A sealed outdoor cabinet, 300 x 400 mm in front view, needs a door that keeps jets of water off its seal; 2,000 are made a year. From the centre of the door's outer face (x right, z inwards), the body's front lies at z 22.5 and a sealing lip, 254 x 354 mm outside, rises from it to z 6.5, where an 8 mm foam frame on the door should be squeezed by 25 to 40%. The hinge axis runs at x 142.5, z 8.5, the door turns 130° about it, and the fixed hinge has an upright 10.5 mm from the axis towards the middle and a knuckle of 4.05 mm radius; a latch with an M22 barrel, flattened to 20 mm across, sits at x -98 at mid-height, and 100 N may push on the open door's free edge, while a stay holds the door at one point only, at x 25 and 163 mm above mid-height.

The door has to cover the lip from the front and sides, so it is a tray. DC01 steel, 1.21 mm thick, leaves 5.3 mm for the foam, a 34% squeeze. It is laser cut, bent on the brake, welded at the corners and powder coated. The long rims are bent first and the short ones close over their ends; small open reliefs keep the bends from tearing.

It measures 298 x 398 mm, 1 mm inside the body's outline all round. The rim is 15.5 mm deep and reaches 9 mm past the lip's crest, so spray from the front or square to the side can't hit the foam directly.

The rim's depth also decides whether the door opens. Its edge is 6.5 mm outside and 7 mm behind the hinge axis, so it swings at 9.6 mm radius and clears the hinge's upright by about 1 mm. The rim's inner face stays 1.2 mm from the knuckle.

The latch hole is 22.5 mm with flats 20.3 mm apart, which keep the barrel from turning.

The tray alone would be too weak for the push on its free edge. 100 N at the lower corner, 291.5 mm from the hinge axis, twists it with about 29 N·m against the stay near the top. As an open section it has a torsion constant of only about 190 mm⁴, so the shear stress would be about 185 MPa, and DC01 may yield in shear at 80 MPa. So before the door is coated, two hat-shaped strips of the same sheet, 330 mm long, 21 mm wide over the hat and 11 mm high, are welded upright to its inside at x ±60, along both edges. Each closes a tube of about 220 mm², and the stress falls to about 27 MPa. With their 10 mm flanges the strips end 18 mm from the latch's centre, clear of its nut.

The part in FreeCAD (millimetres):

```python
"""Door. The origin is the centre of its outer face; z points outwards here, so the rim runs to negative z."""

import FreeCAD as App
import Part
from FreeCAD import Vector

SHEET = 1.21  # the same stock as the body
BEND = 1.5
ROUND = SHEET + BEND
DOOR = (298, 398)
DOOR_RIM = 15.5
LATCH_X = -98
CUTOUT, CUTOUT_FLATS = 22.5, 20.3
STRIP_LONG, STRIP_X = 330, 60
STRIP_TOP, STRIP_LEG, STRIP_HIGH = 20, 10, 11  # the top is measured between the middles of the walls
SINK = 0.05  # the strips' feet overlap the sheet, so that all joins in one solid
RELIEF_X = DOOR[0] / 2 - SHEET - BEND / 2


def block(width, length, height):
    """A box centred on the Z axis that stands on the end of the rim."""
    return Part.makeBox(width, length, height, Vector(-width / 2, -length / 2, -DOOR_RIM))


def rounded(width, length, height, radius):
    """A block whose top edges along Y are rounded."""
    box = block(width, length, height)
    edges = [
        e for e in box.Edges
        if e.BoundBox.YLength > length / 2 and e.CenterOfMass.z > -DOOR_RIM / 2
    ]
    return box.makeFillet(radius, edges)


def bent(width, length, t=SHEET, r=BEND):
    """A channel along Y of a sheet of thickness t, bent with inside radius r."""
    outside = rounded(width, length, DOOR_RIM, r + t)
    inside = rounded(width - 2 * t, length, DOOR_RIM - t, r)
    return outside.cut(inside)


def quarter(start, end, centre):
    """A quarter of a circle from start to end."""
    radius = (start - centre).Length
    middle = centre + (start + end - centre * 2).normalize() * radius
    return Part.Arc(start, middle, end).toShape()


door = bent(DOOR[0], DOOR[1] - 2 * ROUND).fuse(
    bent(DOOR[1], DOOR[0] - 2 * ROUND).rotated(Vector(0, 0, 0), Vector(0, 0, 1), 90)
)

# the rims are welded together at the corners, below open reliefs
rims = block(DOOR[0], DOOR[1], DOOR_RIM - ROUND).cut(
    block(DOOR[0] - 2 * SHEET, DOOR[1] - 2 * SHEET, DOOR_RIM - ROUND)
)
reliefs = [
    Part.makeCylinder(BEND / 2, SHEET, Vector(x, y, -ROUND), Vector(0, 1, 0))
    for x in (-RELIEF_X, RELIEF_X)
    for y in (-DOOR[1] / 2, DOOR[1] / 2 - SHEET)
]
door = door.fuse(rims).removeSplitter()
for relief in reliefs:
    door = door.cut(relief)

# hat-shaped strips, welded along both edges, make tubes that keep the door from twisting
wall, crown = (STRIP_TOP + SHEET) / 2, -SHEET - STRIP_HIGH
foot = STRIP_TOP / 2 + STRIP_LEG
outline = [  # half the hat, then its mirror image
    (0, crown),
    (wall - ROUND, crown),
    (wall, crown + ROUND),
    (wall, -2 * SHEET - BEND),
    (wall + BEND, -2 * SHEET),
    (foot, -2 * SHEET),
    (foot, SINK - SHEET),
    (wall + BEND, SINK - SHEET),
    (wall - SHEET, SINK - SHEET - ROUND),
    (wall - SHEET, crown + ROUND),
    (wall - ROUND, crown + SHEET),
    (0, crown + SHEET),
]
bends = {  # centres of the arcs, by the index of the point where each starts
    1: (wall - ROUND, crown + ROUND),
    3: (wall + BEND, -2 * SHEET - BEND),
    7: (wall + BEND, SINK - SHEET - ROUND),
    9: (wall - ROUND, crown + ROUND),
}
points = [Vector(x, -STRIP_LONG / 2, z) for x, z in outline]
edges = []
for i, start in enumerate(points):
    end = points[(i + 1) % len(points)]
    if i in bends:
        x, z = bends[i]
        edges.append(quarter(start, end, Vector(x, -STRIP_LONG / 2, z)))
    else:
        edges.append(Part.makeLine(start, end))
half = Part.Face(Part.Wire(edges)).extrude(Vector(0, STRIP_LONG, 0))
strip = half.fuse(half.mirror(Vector(0, 0, 0), Vector(1, 0, 0))).removeSplitter()
for x in (-STRIP_X, STRIP_X):
    door = door.fuse(strip.translated(Vector(x, 0, 0)))

cutout = Part.makeCylinder(CUTOUT / 2, SHEET, Vector(LATCH_X, 0, -SHEET)).common(
    Part.makeBox(
        CUTOUT_FLATS, 2 * CUTOUT, SHEET, Vector(LATCH_X - CUTOUT_FLATS / 2, -CUTOUT, -SHEET)
    )
)

result = door.cut(cutout).removeSplitter()
Part.show(result)
```
